One side of a spraying drone's landing gear.
- Datum: in the gear's own plane, which leans outward 14°; midway between its two upper sockets, at the frame's underside.
- Sockets: 259 mm to each side, leaning apart by 11.5° each. Bore 30.2 mm, from 12 to 52 mm down the leg, with an M5 cross bolt at 39 mm, turned 39° out of the gear's plane.
- Two rubber feet, 72 mm long, slip on 250 mm to each side. The ground member's centre is 539 mm down.
- A crossbar clamp grips each leg on a 30 mm diameter, 195 mm above the ground.
- Load: 368 N at each foot in a hard landing.
- Mud, chemicals, stones. 400 a year.

Sockets and clamps call for 30 mm round, and the whole path lies in one plane, so a single bent tube makes both legs and the ground member without a joint.

I take 6061 with a 1.5 mm wall. The lean puts a foot about 118 mm outside its socket's mouth, so a landing bends the leg there with 368 x 0.118 = 43 N m, or 43,400 / 912 = 48 MPa. That leaves a wide margin for uneven ground.

The two bends have a centreline radius of 60 mm, twice the diameter. The tube is bent in the softer T4 temper and then aged to T6, as full-hard tube could crack at that radius. Annealed tube won't do, because ageing alone doesn't harden it. About 590 mm stays straight along the ground, enough for both feet to lie flat.

The ends run to the sockets' floors, so landing load goes in end-on and the bolt only retains the leg. The 5.5 mm bolt holes are drilled in a jig after bending. Powder coat protects against mud and chemicals. The top 40 mm of each leg is masked, as a coat 0.06 to 0.1 mm thick would take 0.12 to 0.2 mm of the socket's 0.2 mm play. Spray could creep in and attack the bare metal there, so the ends go into their sockets with waterproof grease.

The part in CadQuery (millimetres):

```python
"""Landing hoop."""

import math
import cadquery as cq

CHASSIS_Z = 573  # middle of the rails
AZIMUTH = 40
CORNERS = {1: (1, 1), 2: (-1, 1), 3: (-1, -1), 4: (1, -1)}  # motor number: side, end
CLEAR = {2: 2.4, 3: 3.4, 4: 4.5, 5: 5.5, 6: 6.6}
RAIL_H = 50
KEEL = CHASSIS_Z - RAIL_H / 2
LEG_D = 30
LEG_WALL = 1.5
LEG_BEND = 60
LEG_LEAN = 18
LEG_TOP = (131, 259)
FOOT_D = 50
MOUNT_FLOOR = 12
MOUNT_BOLT = 39


def sin(degrees):
    return math.sin(math.radians(degrees))


def cos(degrees):
    return math.cos(math.radians(degrees))


def tan(degrees):
    return math.tan(math.radians(degrees))


def heading(a, b):
    return math.degrees(math.atan2(b[1] - a[1], b[0] - a[0]))


def rod(at, way, d, length):
    """A cylinder from a point."""
    return cq.Workplane(cq.Plane(at, normal=way)).circle(d / 2).extrude(length)


def point(place, *at):
    return cq.Vector(*(place * cq.Location(cq.Vector(*at))).toTuple()[0])


def direction(place, *way):
    return point(place, *way) - point(place, 0, 0, 0)


MOUNT = {
    n: cq.Location(
        (side * LEG_TOP[0], end * LEG_TOP[1], KEEL),
        (0, 0, 1),
        heading((0, 0), (side * cos(AZIMUTH), end * sin(AZIMUTH))),
    )
    for n, (side, end) in CORNERS.items()
}
LEG_WAY = cq.Vector(sin(LEG_LEAN), 0, -cos(LEG_LEAN))
SPLAY = math.degrees(math.atan(tan(LEG_LEAN) * cos(AZIMUTH)))
RAKE = math.degrees(math.asin(sin(LEG_LEAN) * sin(AZIMUTH)))
HOOP_DROP = (KEEL - FOOT_D / 2) / cos(SPLAY)
HOOP = cq.Location(cq.Plane((LEG_TOP[0], 0, KEEL), (0, 1, 0), (cos(SPLAY), 0, sin(SPLAY))))
HOOP_ENDS = [(s * (LEG_TOP[1] + MOUNT_FLOOR * sin(RAKE)), -MOUNT_FLOOR * cos(RAKE)) for s in (-1, 1)]
HOOP_BOLTS = [
    (point(place, *(LEG_WAY * MOUNT_BOLT).toTuple()), direction(place, 0, 1, 0))
    for place in (HOOP.inverse * MOUNT[n] for n in (4, 1))
]

heel = LEG_TOP[1] + HOOP_DROP * tan(RAKE)
setback = LEG_BEND * tan((90 + RAKE) / 2)  # from the heel's corner to the ends of its bend
bend_x = heel - setback * sin(RAKE)
bend_y = -HOOP_DROP + setback * cos(RAKE)
path = (
    cq.Workplane("XY")
    .moveTo(*HOOP_ENDS[0])
    .lineTo(-bend_x, bend_y)
    .tangentArcPoint((-heel + setback, -HOOP_DROP), relative=False)
    .lineTo(heel - setback, -HOOP_DROP)
    .tangentArcPoint((bend_x, bend_y), relative=False)
    .lineTo(*HOOP_ENDS[1])
    .wire()
)
hoop = (
    cq.Workplane(cq.Plane((*HOOP_ENDS[0], 0), normal=(-sin(RAKE), -cos(RAKE), 0)))
    .circle(LEG_D / 2)
    .circle(LEG_D / 2 - LEG_WALL)
    .sweep(path)
)
for at, way in HOOP_BOLTS:
    hoop = hoop.cut(rod(at - way * LEG_D, way, CLEAR[5], 2 * LEG_D))

result = hoop
```
